All the air in a food-packing vacuum chamber leaves through this fitting, on its way to an 8 m3/h pump. It passes through a 13.5 mm hole in the chamber's 3 mm steel side wall. On each face of the wall lies a bonded seal 1.5 mm thick, 20.6 mm outside, for a G1/4 thread. Outside, the fitting screws into an elbow with a female G1/4 thread 12 mm deep; the elbow is held still while the fitting is turned from inside the chamber. The passage may nowhere be tighter than an 8 mm bore. A loose plastic bag drawn against the fitting must not close it. Brine and cleaning agents reach it, and it should stand no more than 25 mm into the chamber. We need 2,000 a year.

Brine calls for 316L stainless. 303 turns more easily, but the sulphur that helps the tool leaves inclusions where salt starts pits. I start from 22 mm hexagon bar, so the spanner flats are there already; a 4 mm slice of hexagon is left to cover the seal.

The G1/4 shank is 16 mm long. Wall and seals take 6 mm, and 10 mm engage the elbow without reaching the bottom of its thread. An 8.5 mm bore runs up the middle.

A bag would close an open end, so the bore stops under a solid cap and air enters from the side. Two 5.5 mm drillings cross the 16 mm neck and make four inlets. Together they have 95 mm², against 57 in the bore, so one can be covered without throttling the pump. The cap is 19 mm across, overhangs the neck by 1.5 mm and holds a bag off the inlets. The fitting stands 17 mm above its seal. Tumbling removes burrs that could cut a bag.

The model, in CadQuery:

```python
"""Suction fitting. Air enters at the neck, under a cap that keeps bags off. Origin: the face on the seal."""

from math import cos, radians, tan
import cadquery as cq

SUCTION_HEX, SUCTION_NECK, SUCTION_CAP = (22, 4), (16, 7), (19, 2, 6)
SUCTION_SHANK = 16
SUCTION_BORE = 8.5
SUCTION_HOLES = 5.5
G14 = (13.157, 1.337)


def turned(*points):
    """A round body about z from its (radius, z) outline."""
    return cq.Workplane("XZ").polyline(points).close().revolve(360, (0, 0), (0, 1))


neck, cap = SUCTION_HEX[1] + SUCTION_NECK[1], SUCTION_CAP[0] / 2
r, bore = G14[0] / 2, SUCTION_BORE / 2
fitting = (
    cq.Workplane("XY")
    .polygon(6, SUCTION_HEX[0] / cos(radians(30)))
    .extrude(SUCTION_HEX[1])
    .union(turned((0, -SUCTION_SHANK), (r - 1, -SUCTION_SHANK), (r, 1 - SUCTION_SHANK), (r, -3), (r - 1, -3), (r - 1, 0), (SUCTION_NECK[0] / 2, 0), (SUCTION_NECK[0] / 2, neck),
                  (cap, neck), (cap, neck + SUCTION_CAP[1]), (2, neck + SUCTION_CAP[2]), (0, neck + SUCTION_CAP[2])))
    .cut(turned((0, -SUCTION_SHANK), (bore, -SUCTION_SHANK), (bore, neck), (0, neck + bore * tan(radians(31)))))
)
for plane in ("XZ", "YZ"):
    fitting = fitting.cut(
        cq.Workplane(plane, origin=(0, 0, neck - SUCTION_NECK[1] / 2))
        .circle(SUCTION_HOLES / 2)
        .extrude(SUCTION_NECK[0], both=True)
    )

result = fitting
```
